- Body of a robot's leg-joint drive: it holds motor, gears and output bearing, and bolts to a leg link. Datum: the face against the link, z toward the output.
- Link: bore 92 mm, 15 deep; six M5 on a 106 circle, entering 8.5.
- Output bearing: 76 outside, z 2 to 10. A ring nut, M82 × 0.75, clamps it from z 10 to 15.
- Fixed gear: 96 pilot against z −10; four M4 entering 5, and four 4 mm spring pins between them, all on an 87 circle.
- Shield: 105.9 across, z −32 to −35.
- Stator: 108 across, z −44 to −56, with a 4.2 mm key; it enters from behind.
- Rear cover: on z −60, 108 pilot, four M3 on 114.
- At knees and ankles a 120.2 mm hoop steadies the rear end.
- Peak torque 200 N m; greased inside.
- 80 a year.

Everything here is round and shares one axis, so the housing is turned from 6061-T6, then drilled and milled.

The bores step up toward the back, so gear, shield and stator all enter from there. The bearing enters from the front. Its seat is 7.7 mm deep for an 8 mm bearing, so the nut squeezes the outer ring before it meets the ledge.

The outside is 120 mm, to slip into the hoop. That leaves 6 mm of wall round the stator, enough for the M3 threads. On both sides of the shield's seat, grooves thin the wall to 2.5 mm.

The gear's torque goes into the spring pins: 200 / (4 × 0.0435) = 1,150 N each, or 72 MPa on 4 × 4 mm of aluminium. Six pockets, 7.5 mm deep, lighten the mounting face between its screws, where it carries least.

CAD program (CadQuery, mm):

```python
"""Large housing."""

import math
import cadquery as cq

SLIP = 0.04  # pilots and running fits, on diameter
LEAD = 0.5  # lead-in chamfer
PITCH = {3: 0.5, 4: 0.7, 5: 0.8}
STOCK_LENGTHS = (4, 5, 6, 8, 10, 12, 14, 16, 18, 20, 22, 25, 30, 35, 40, 45, 50, 55, 60, 65, 70, 75, 80)


def drilled(body, circle, count, start, z, d, depth):
    """Cuts a circle of holes from the face at z; a negative depth goes down."""
    cutter = cq.Workplane("XY", origin=(0, 0, z)).polarArray(circle / 2, start, 360, count).circle(d / 2).extrude(depth)
    return body.cut(cutter)


def thread_depth(m, engaged):
    return round(engaged + 1.5 * PITCH[m] + 0.15, 1)


def tapped(body, circle, count, start, z, way, m, engaged):
    """Blind tapped holes for screws that enter by engaged, into a face that looks along way (1 up, -1 down)."""
    thread = thread_depth(m, engaged)
    body = drilled(body, circle, count, start, z, m, -way * thread)
    return drilled(body, circle, count, start, z, m - PITCH[m], -way * (thread + 2 * PITCH[m]))


def stock_length(least):
    return next(n for n in STOCK_LENGTHS if n >= least)


NUT_H = 5
NUT_RELIEF = 1.2
NIP = 0.3  # the housing's seat is this much shorter than the bearing, so that the nut clamps its outer ring
SHIELD_T = 3
GEAR_PILOT = 4
GEAR_DOWEL_L = 8  # four spring pins share the fixed ring's torque, and give to its holes; its pilot centres it
HOUSING_WALL = 2.5
LAND_POCKET = (9, 34, 7.5)  # between a large drive's mounting screws: width, degrees, depth in the housing
COVER_T = 3
STATOR_KEY = 4.4

d = 120  # housing
nose_d = 92
nose_h = 15
wall = 10  # front wall
length = 60  # shoulder to the cover
bearing = (60, 76, 8)  # crossed roller: bore, outside, width
nut_d = 82
mount = (5, 106)  # thread, bolt circle
gear = (96, 22, 4, 87)  # outside, width, thread, bolt circle
stator = (108, 78, 12)  # outside, bore, stack
cover_m = 3

race_top = nose_h - NUT_H
race_foot = race_top - bearing[2]
shield_z = -wall - gear[1]
shield_d = stator[0] - 2
end_z = -length
stack_z = end_z + 4
cover_circle = (d + stator[0]) / 2
gear_dowel_d = math.ceil(gear[2])

race, gear_bore, stator_bore, ledge = bearing[1], gear[0] + SLIP, stator[0] + SLIP, race_top - NIP
relief, step, bore = nut_d + 0.4, stack_z + stator[2], shield_d + SLIP

# The wall is thinned from inside on both sides of the shield's seat: diameter, from, to.
groove_d = d - 2 * HOUSING_WALL
grooves = [
    (groove_d, -wall - GEAR_PILOT - 0.5, shield_z + 0.5),
    (groove_d, shield_z - SHIELD_T - 0.5, step + 1.5),
]

# Corners of (diameter, z)
profile = [
    (stator_bore + 2 * LEAD, end_z),
    (d - 2 * LEAD, end_z),
    (d, end_z + LEAD),
    (d, -LEAD),
    (d - 2 * LEAD, 0),
    (nose_d - SLIP, 0),
    (nose_d - SLIP, nose_h - LEAD),
    (nose_d - SLIP - 2 * LEAD, nose_h),
    (nut_d, nose_h),
    (nut_d, ledge + NUT_RELIEF),
    (relief, ledge + NUT_RELIEF),
    (relief, ledge),
    (race + 0.6, ledge),
    (race, ledge - 0.3),
    (race, race_foot),
    (race - 4, race_foot),
    (race - 4, -wall),
    (gear_bore, -wall),
    (gear_bore, -wall - GEAR_PILOT),
    (bore, -wall - GEAR_PILOT),
    *(corner for g, top, foot in grooves for corner in ((bore, top), (g, top), (g, foot), (bore, foot))),
    (bore, step),
    (stator_bore, step),
    (stator_bore, end_z + LEAD),
]
housing = (
    cq.Workplane("XZ")
    .polyline([(diameter / 2, z) for diameter, z in profile])
    .close()
    .revolve(360, (0, 0, 0), (0, 1, 0))
)

# Mounting screws
m, circle = mount
grip = nose_h - m - 0.5
housing = tapped(housing, circle, 6, 30, 0, 1, m, stock_length(grip + 1.6 * m) - grip)

# Gear screws
_, width, m, circle = gear
grip = width + SHIELD_T
housing = tapped(housing, circle, 4, 45, -wall, -1, m, stock_length(grip + 1.2 * m) - grip)

# Cover screws
housing = tapped(housing, cover_circle, 4, 45, end_z, -1, cover_m, 8 - COVER_T)

# Gear dowels
housing = drilled(housing, gear[3], 4, 0, -wall, gear_dowel_d, GEAR_DOWEL_L / 2 + 0.5)

# for the stator's key
r = stator[0] / 2
x0, x1 = -r - STATOR_KEY / 2, 5 - r
keyway = (
    cq.Workplane("XY", origin=((x0 + x1) / 2, 0, end_z))
    .rect(x1 - x0, STATOR_KEY)
    .extrude(stack_z + STATOR_KEY + 0.5 - end_z)
    .edges("|Z")
    .fillet(2.1)
)
housing = housing.cut(keyway)

# Land pockets
width, span, depth = LAND_POCKET
inner, outer = (mount[1] - width) / 2, (mount[1] + width) / 2
c, s = math.cos(math.radians(span / 2)), math.sin(math.radians(span / 2))
pocket = (
    cq.Workplane("XY")
    .moveTo(inner * c, -inner * s)
    .threePointArc((inner, 0), (inner * c, inner * s))
    .tangentArcPoint((outer * c, outer * s), relative=False)
    .threePointArc((outer, 0), (outer * c, -outer * s))
    .tangentArcPoint((inner * c, -inner * s), relative=False)
    .close()
    .extrude(-depth)
)
for a in range(0, 360, 60):
    housing = housing.cut(pocket.rotate((0, 0, 0), (0, 0, 1), a))

result = housing
```
